In a robot arm's waist, a bundle of loose wires rises through the hollow shaft of a reducer. The shaft spins at about 2,900 rpm, and the wires must never touch it.

Heights are from the reducer's output face, in mm:
- The spinning bore is 36 across and runs from 1 above the face to 76.5 below it.
- Above the face, the aluminium turret has a 46 bore. It opens at height 9.8 into a recess 61 across and 3.2 deep, with three M3 threads on a 53 circle.
- The part turns with the turret, through ±174°.
- Plugs are drawn through from above, so the passage must be at least 25 wide.
- The wires twist and rub inside it for years.
- 0 to 40 °C, dry; 400 needed a year.

Wires rub on the inside and a steel shaft spins just outside, so I want a slippery, insulating material that survives a touch: acetal, turned from rod. The tube is 34 mm outside and 28 inside. That leaves 1 mm of air to the spinning bore, a 3 mm wall and room for the plugs. At 97 mm long it ends 7.7 mm below the spinning bore, so the wires leave it clear of that edge.

A press fit would be the simplest hold. But acetal shrinks more than aluminium: 20 °C of cooling takes about 0.08 mm off a 46 mm fit. So the spigot slides in with 0.04 mm of play, and a 60 × 3 mm collar is held by three M3 screws. Their holes lie midway between the spigot and the collar's edge.

The part in build123d (millimetres):

```python
"""Waist sleeve. z = 0 is the top of the collar, 12.8 above the reducer's output face, and z runs down the tube."""

import math
from collections import namedtuple
from build123d import *

SHOULDER_H = 461  # foot to J2
PLAY = 0.04  # off the diameter of a spigot that slides home
LEAD = 0.5  # lead-in chamfers


class Reducer(namedtuple("Reducer", "size od flange pcd count screw body depth out_z length bore shaft out_d out_pcd out_count out_screw in_d in_pcd in_screw grams")):
    @property
    def in_z(self):
        return self.out_z + 1 - self.length


SIZE_32 = Reducer(32, 147, 11, 132, 12, 5, 115, 32.5, 25, 65.5, 36, 44, 97, 72, 12, 5, 54, 45, 4, (3060, 900, 400))  # J1 and J2
DECK_Z = 236
J1_FACE = DECK_Z + SIZE_32.out_z - SHOULDER_H
TURRET_FLOOR = J1_FACE + 13


def facing(way, x=0, y=0, z=0):
    """The plane through a point that looks along way."""
    normal = [(way[0] + "1" if axis == way[1] else 0) for axis in "XYZ"]
    return Plane((x, y, z), x_dir=(0, 1, 0) if way[1] == "X" else (1, 0, 0), z_dir=tuple(map(int, normal)))


def radial(radius, degrees, centre=(0, 0)):
    return centre[0] + radius * math.cos(math.radians(degrees)), centre[1] + radius * math.sin(math.radians(degrees))


def bolt_circle(pcd, count, start=0):
    return tuple(radial(pcd / 2, start + 360 * k / count) for k in range(count))


def cornered(points):
    """The edges of an open line through points (x, y) or (x, y, corner radius)."""
    spots, edges = [Vector(*p[:2]) for p in points], []
    at = spots[0]
    for before, here, after, point in zip(spots, spots[1:], spots[2:], points[1:]):
        come, go = (here - before).normalized(), (after - here).normalized()
        back = point[2] * math.tan(math.radians(come.get_angle(go)) / 2) if len(point) > 2 else 0
        edges.append(Edge.make_line(at, here - come * back))
        if back:
            edges.append(Edge.make_tangent_arc(here - come * back, come, here + go * back))
        at = here + go * back
    return edges + [Edge.make_line(at, spots[-1])]


def half_section(points):
    """The face to revolve about z, from points (radius, z[, corner radius])."""
    return Plane.XZ * Face(Wire(cornered((*points, points[0]))))


def turned(points, plane=Plane.XY):
    return plane * Solid.revolve(half_section(points), 360, Axis.Z)


PITCH = {3: 0.5, 4: 0.7, 5: 0.8, 6: 1, 8: 1.25, 10: 1.5, 12: 1.75, 16: 2}
TAP_DRILL = {3: 2.5, 4: 3.3, 5: 4.2, 6: 5, 8: 6.8, 10: 8.5, 12: 10.2, 16: 14}
CLEAR = {3: 3.4, 4: 4.5, 5: 5.5, 6: 6.6, 8: 9, 10: 11, 12: 13.5, 16: 18}


class Site(namedtuple("Site", "way level points", defaults=(((0, 0),),))):
    """Places on a face that looks along way. Points are (y, z), (x, z) or (x, y)."""

    @property
    def planes(self):
        axis = "XYZ".index(self.way[1])
        return [facing(self.way, *p[:axis], self.level, *p[axis:]) for p in self.points]

    @property
    def plane(self):
        return self.planes[0]

    def raised(self, by):
        return self._replace(level=self.level + by * int(self.way[0] + "1"))

    def only(self, *which):
        return self._replace(points=tuple(self.points[k] for k in which))

    def without(self, *which):
        return self.only(*(k for k in range(len(self.points)) if k not in which))


class Tapped(namedtuple("Tapped", "site m depth through", defaults=(0,))):
    """Threads of that depth: blind, or drilled through a wall of the thickness given."""

    @property
    def drilled(self):
        return self.through + 3.6 * PITCH[self.m] if self.through else self.depth + 3 * PITCH[self.m]

    def tools(self):
        core = TAP_DRILL[self.m] / 2
        thread = self.depth + 2 * PITCH[self.m] * (self.depth == self.through)
        return [turned(((0, 0), (self.m / 2, 0), (self.m / 2, -thread), (core, -thread), (core, -self.drilled), (0, -self.drilled - 0.364 * core)), p) for p in self.site.planes]


class Drilled(namedtuple("Drilled", "site d depth")):
    """Through holes."""

    def tools(self):
        return [Solid.make_cylinder(self.d / 2, self.depth, p.offset(-self.depth)) for p in self.site.planes]


class Bored(namedtuple("Bored", "site d depth lead", defaults=(0,))):
    """A flat-bottomed bore, with a lead-in chamfer if something fits in it."""

    def tools(self):
        r = self.d / 2
        mouth = ((r + self.lead, 0), (r, -self.lead)) if self.lead else ((r, 0),)
        return [turned(((0, 0), *mouth, (r, -self.depth), (0, -self.depth)), p) for p in self.site.planes]


def machine(*features):
    """Cuts features from the part that is being built."""
    add([tool for feature in features for tool in feature.tools()], mode=Mode.SUBTRACT)


TURRET_SLEEVE_BORE = Bored(Site("-Z", J1_FACE), 46, 17, LEAD)
TURRET_COLLAR_SEAT = Bored(Site("+Z", TURRET_FLOOR), 61, 3.2)
TURRET_WEB = TURRET_FLOOR - TURRET_COLLAR_SEAT.depth - J1_FACE
TURRET_SLEEVE_THREADS = Tapped(Site("-Z", J1_FACE, bolt_circle(53, 3, 105)), 3, TURRET_WEB, TURRET_WEB)


class Round(namedtuple("Round", "outside bore grooves tip", defaults=((), (), (LEAD, LEAD)))):
    """Steps (diameter, up to z) outside and in the bore, and grooves (diameter, from z, width). Every outer corner is chamfered, the last one outside by tip (depth, length)."""

    @property
    def length(self):
        return self.outside[-1][1]

    def side(self, inner=False):
        """The points (radius, z) of the outside or of the bore, from z = 0 up."""
        steps, into = (self.bore, 1) if inner else (self.outside, -1)
        points, low = [], 0
        for k, (d, high) in enumerate(steps):
            bare = [not 0 <= n < len(steps) or into * (steps[n][0] - d) > 0 for n in (k - 1, k + 1)]
            points += [(d / 2 + into * LEAD, low), (d / 2, low + LEAD)] if bare[0] else [(d / 2, low)]
            depth, length = self.tip if high == self.length and not inner else (LEAD, LEAD)
            points += [(d / 2, high - length), (d / 2 + into * depth, high)] if bare[1] else [(d / 2, high)]
            low = high
        return points or [(0, 0), (0, self.length)]

    def turn(self):
        """Revolves the blank in the part that is being built."""
        revolve(half_section(self.side() + self.side(True)[::-1]), Axis.Z)
        for d, z, width in self.grooves:
            revolve(half_section(((d / 2, z), (d, z), (d, z + width), (d / 2, z + width))), Axis.Z, mode=Mode.SUBTRACT)


WAIST_SLEEVE = Round(((TURRET_COLLAR_SEAT.d - 1, 3), (TURRET_SLEEVE_BORE.d - PLAY, 11), (SIZE_32.bore - 2, 97)), ((28, 97),))
WAIST_SLEEVE_HOLES = Drilled(Site("-Z", 0, tuple((x, -y) for x, y in TURRET_SLEEVE_THREADS.site.points)), CLEAR[3], WAIST_SLEEVE.outside[0][1])

with BuildPart() as sleeve:
    WAIST_SLEEVE.turn()
    machine(WAIST_SLEEVE_HOLES)

result = sleeve.part
```
